- Function: carry the bending of a drone's tailplane from fin to fin, and line the two fins up when they are joined.
- Fins: each has a round socket of 16.2 mm, 18 mm deep. The sockets' mouths are 753.2 mm apart, and their floors 789.2 mm.
- Ribs: four, with 16.2 mm holes on the same axis.
- Load: 80 N spread evenly along the tailplane, up or down.
- Weight matters, as every gram here needs ballast forward.
- Environment: inside a closed wooden box, some damp.
- Yearly number: 40.

Treated as a beam resting on the two fins, the spar sees 80 × 0.788/8 = 7.9 N m at its middle. A tube of 16 × 0.8 mm has a section modulus of 138 mm³, so the stress is 57 MPa even if the skins help nothing. 6061-T6 yields at about 240 MPa. The tube weighs about 80 g.

A solid rod of the same diameter would weigh five times as much for strength that isn't needed.

The outside diameter leaves 0.1 mm all round in sockets and holes for glue. The length is 788 mm: about 17 mm sits in each socket, and 0.6 mm stays free at each floor, so the fins close against the tailplane and not against the tube.

It is plain stock tube, sawn to length. It has no holes, since every joint is bonded.

The model, in CadQuery:

```python
"""Tail spar."""

import math
import cadquery as cq

TAIL_Z = 755
LEAN = 18
CORNER_R = 20
TAIL_SPAR_D = 16
TAIL_SPAR_WALL = 0.8
BOOM_X = 520
BOOM_Z = 420
CORNER_X = BOOM_X - (TAIL_Z - BOOM_Z) * math.tan(math.radians(LEAN))
CORNER_CUT = CORNER_R * math.tan(math.radians(90 - LEAN) / 2)
TAILPLANE_HALF = CORNER_X - CORNER_CUT
d = TAIL_SPAR_D
wall = TAIL_SPAR_WALL
length = 2 * round(TAILPLANE_HALF - 3)

result = (
    cq.Workplane("YZ")
    .circle(d / 2)
    .circle(d / 2 - wall)
    .extrude(length / 2, both=True)
)
```
